Three panels in a row clad each side of a field carrier's deck. Some of them also serve as the landing face for a swinging arm's rubber buffer.

Datum: panel centre, on the deck's steel wall.

- Outer face exactly 22 mm from the wall, where the buffer lands.
- Panels repeat every 500 mm. Reflectors below end at −133 mm and the lid's edge above begins at +137 mm.
- M5 screws come through the wall from inside at ±140 mm across and ±111 mm up.
- Where a buffer lands, 188 mm along and 99 mm below centre, a steel pad 20 mm thick stands on the wall; it is 76 mm long and 50 mm high, with its middle 198 mm along and 99 mm below centre. The buffer, with a face 38 mm across, presses with up to 22 kN.
- No fixings visible from outside.
- Mud, snow, stones and washing down.
- Make 600 a year.

The 22 mm standoff suggests a shallow tray whose own rim rests on the wall. I cut it from 2 mm 5052-H32 and fold four edges by 90°, which gives 484 × 262 × 22 mm. That leaves 16 mm between neighbours and room above and below.

The thickness follows from the pad: 20 mm of steel plus 2 mm of skin puts the face where the buffer expects it. The 22 kN passes through the skin as plain pressure, 22,000 / 1,134 = 19 MPa, and does not bend the tray.

There are no holes in the face. Threaded bushes welded to its back can take the screws from inside, so nothing shows and no water gets in through the face. The corners are relieved by 3 mm and left open, so the flanges fold without touching and need no corner weld. The inside bend radius is 2 mm, equal to the sheet.

The model, in build123d:

```python
"""Side panel. Origin at floor level on the deck's centreline, x along the deck, y outward, z up; the brief's datum lies at (0, 430, 1177)."""

import math
from collections import namedtuple
from build123d import *

UP = (0, 0, 1)
FORE = (1, 0, 0)
AFT = (-1, 0, 0)
Panel = namedtuple("Panel", "outline holes windows flanges", defaults=[(), (), ()])
Flange = namedtuple("Flange", "start end angle panel")
Sheet = namedtuple("Sheet", "panel thickness plane radius", defaults=[0])


def mirrored(half):
    """A whole outline from its half at +x."""
    return [*half, *[(-x, *rest) for x, *rest in reversed(half)]]


def oblong(x0, x1, y0, y1, radius=0):
    return [(x0, y0, radius), (x1, y0, radius), (x1, y1, radius), (x0, y1, radius)]


def outline(corners):
    """A face through corners (x, y) or (x, y, radius)."""
    face = Face(Wire.make_polygon([c[:2] for c in corners]))
    for x, y, radius in (c for c in corners if len(c) > 2 and c[2]):
        face = face.fillet_2d(radius, [face.vertices().sort_by_distance((x, y, 0))[0]])
    return face if face.normal_at().Z > 0 else -face


def blank(panel):
    """One face of a sheet, with its holes and windows."""
    with BuildSketch() as face:
        add(outline(panel.outline))
        for x, y, d in panel.holes:
            with Locations((x, y)):
                Circle(d / 2, mode=Mode.SUBTRACT)
        for window in panel.windows:
            add(outline(window), mode=Mode.SUBTRACT)
    return face.sketch


def edge_plane(flange):
    """The plane of a flange before it is bent, at the start of its bend."""
    start, end = Vector(flange.start), Vector(flange.end)
    return Plane((start + end) / 2, x_dir=start - end, z_dir=UP)


def leaves(panel, thickness, radius, at):
    """The flat faces and the bends of a folded sheet."""
    solids = [at * Solid.extrude(blank(panel).face(), (0, 0, thickness))]
    for flange in panel.flanges:
        root, half = at * edge_plane(flange).location, math.dist(flange.start, flange.end) / 2
        height = thickness + radius if flange.angle > 0 else -radius
        edge = Face(Wire.make_polygon([(-half, 0, 0), (half, 0, 0), (half, 0, thickness), (-half, 0, thickness)]))
        solids.append(root * Solid.revolve(edge, abs(flange.angle), Axis((0, 0, height), FORE if flange.angle > 0 else AFT)))
        solids += leaves(flange.panel, thickness, radius, root * Pos(0, 0, height) * Rot(flange.angle, 0, 0) * Pos(0, 0, -height))
    return solids


def lip(start, end, angle, length, holes=(), flanges=()):
    """A plain flange as long as its edge."""
    half = math.dist(start, end) / 2
    return Flange(start, end, angle, Panel(oblong(-half, half, 0, length), holes, (), flanges))


DECK_SIDE = 452
SKIN = 2  # thickness of the aluminium sheet
BEAM_Y = 430
PANEL_HALF = 242
PANEL_LOW = 1046
PANEL_HIGH = 1308
PANEL_DEEP = DECK_SIDE - BEAM_Y


def side_panel_sheet():
    x, low, high, relief = PANEL_HALF - 2 * SKIN, PANEL_LOW + 2 * SKIN, PANEL_HIGH - 2 * SKIN, 3
    edges = mirrored([(x - relief, low), (x, low + relief), (x, high - relief), (x - relief, high)])
    flanges = [lip(edges[k], edges[(k + 1) % 8], 90, PANEL_DEEP - 2 * SKIN) for k in (1, 5, 3, 7)]
    return Sheet(Panel(edges, (), (), flanges), SKIN, Plane.XZ.offset(-BEAM_Y - PANEL_DEEP), SKIN)


SIDE_PANEL = side_panel_sheet()
sheet = SIDE_PANEL

with BuildPart() as part:
    add(leaves(sheet.panel, sheet.thickness, sheet.radius, sheet.plane.location))

result = part.part
```
